On a two-wheeled quad trailer, a wheel that catches a stump tries to fold the axle back against the drawbar. One of these members on each side must prevent that.
- The axle beam is a 50 mm square tube. Its front face is 25 mm ahead of the axle's centreline.
- The drawbar's spine is a 60 mm square tube on the trailer's centreline, with side faces at 30 mm. It runs forward to 1,025 mm, and from 815 mm on a second tube stiffens it inside.
- The wheel's centre is 762 mm from the centreline. The tyre's inner side is at about 625 mm and its radius is 280 mm.
- A snagged wheel is taken as 4 kN, fore or aft.
- Both neighbours can be welded to, and the spine can be drilled to vent this part.
- Yearly need: 1,000.

Without a brace, 4 kN at the wheel bends the axle beam at the spine with 4 × 732 = 2.9 kNm. I want the support far out, yet clear of the tyre, so the brace meets the axle 512 mm from the centreline. Only 250 mm of axle then overhangs, and the moment falls to 1.0 kNm.

At 31° to the spine, the other end lands 827 mm ahead of the axle, where the spine is already stiffened inside.

The force along the brace is about 4 × 732 / 482 / cos 31° = 7.1 kN. Square tube of 40 × 3 in S355 takes that at 17 MPa, and buckling is far off at this length. Flat faces also make easy welds.

The tube is 936 mm long on its centreline. Its ends are sawn 31° and 59° off square, so that each lies flat on its neighbour. It needs no holes.

The part in CadQuery (millimetres):

```python
"""Diagonal. The origin is the middle of its end on the axle beam; x runs along the tube to the spine."""

from math import radians, sin, tan
import cadquery as cq


def sind(a): return sin(radians(a))


def tand(a): return tan(radians(a))


# sections: w, h, wall, r
BOX_60 = (60, 60, 4, 8)
BOX_40 = (40, 40, 3, 6)
SPINE_FACE = BOX_60[0] / 2
DIAGONAL_Y, DIAGONAL_ANGLE = 512, 31

w, h, wall, r = BOX_40
length = (DIAGONAL_Y - SPINE_FACE) / sind(DIAGONAL_ANGLE)
start, end = -DIAGONAL_ANGLE, 90 - DIAGONAL_ANGLE

plane = cq.Workplane("YZ", origin=(-w, 0, 0))
bore = (
    plane.rect(w - 2 * wall, h - 2 * wall)
    .extrude(length + 2 * w)
    .edges("|X")
    .fillet(r - wall)
)
tube = (
    plane.rect(w, h)
    .extrude(length + 2 * w)
    .edges("|X")
    .fillet(r)
    .cut(bore)
)

# side view of the tube between its two mitred ends
mitres = (
    cq.Workplane("XY")
    .polyline([
        (-w * tand(start), -w),
        (length - w * tand(end), -w),
        (length + w * tand(end), w),
        (w * tand(start), w),
    ])
    .close()
    .extrude(h, both=True)
)

result = tube.intersect(mitres)
```
